A drone's slide-in battery is held by two latches that move sideways inside its end cap. The open side of their slideway has to be closed. Datum: middle of the latches; y across, z up, in mm.
- The cap's guides and two screw posts end in one plane behind the part; 2.2 tapping screws at y = 0, z = ±13.
- Each latch has a stem 16 high behind the part, and a hook 10 high that passes forward through it, its inner face at y = ±28.6. Pressed, a latch moves 3.2 inward.
- Ahead lies the rim of the battery's bulkhead, 1.4 thick, its outside at y = ±32.2. A notch 13.1 high, centred on z = 0, lets each hook through it. The part must not stand out beyond it.
- Load: a 1.5 kg pack jerked at 3 g drives the stems forward against the part with 45 N in all.
- Rain reaches this space. 2,000 a year.

The stems push this plate forward, and I want that push to go into the bulkhead and not into two small screws in plastic. So the plate has wings, 64 mm across and 24 high, that lie on the bulkhead's rim. The screws only keep it in place.

Each wing has an open slot for its hook. It is 10.8 mm high, which leaves 0.4 above and below, and begins at y = 25, which leaves 0.4 when the latch is fully pressed. The 16 mm stem is higher than the slot, so it bears on metal at both edges.

The middle is 33 mm high to reach the screws, with 2.5 mm holes. Flat, thin and full of cut-outs, it is laser-cut from 1.52 mm 5052-H32 sheet, which stands rain uncoated. Tumbling takes off the burr that would otherwise scrape the latches.

The part in build123d (millimetres):

```python
"""Latch plate, drawn flat about the middle of the latches: x runs across, y up, and z forward from the face that the stems bear on. LATCH_Z is the latches' height in the drone."""

from build123d import *

LATCH_Z = 332
LATCH_PLATE_T = 1.52
LATCH_SCREWS = [(0, LATCH_Z + d * 13) for d in (1, -1)]


def latch_plate_flat():
    with BuildSketch() as flat:
        RectangleRounded(36, 33, 3)
        RectangleRounded(64, 24, 1.5)
        with GridLocations(64, 0, 2, 1):
            RectangleRounded(14, 10.8, 1, mode=Mode.SUBTRACT)  # the hooks pass here
        with Locations(*[(y, z - LATCH_Z) for y, z in LATCH_SCREWS]):
            Circle(1.25, mode=Mode.SUBTRACT)
    return flat.sketch


with BuildPart() as plate:
    extrude(latch_plate_flat(), LATCH_PLATE_T)

result = plate.part
```
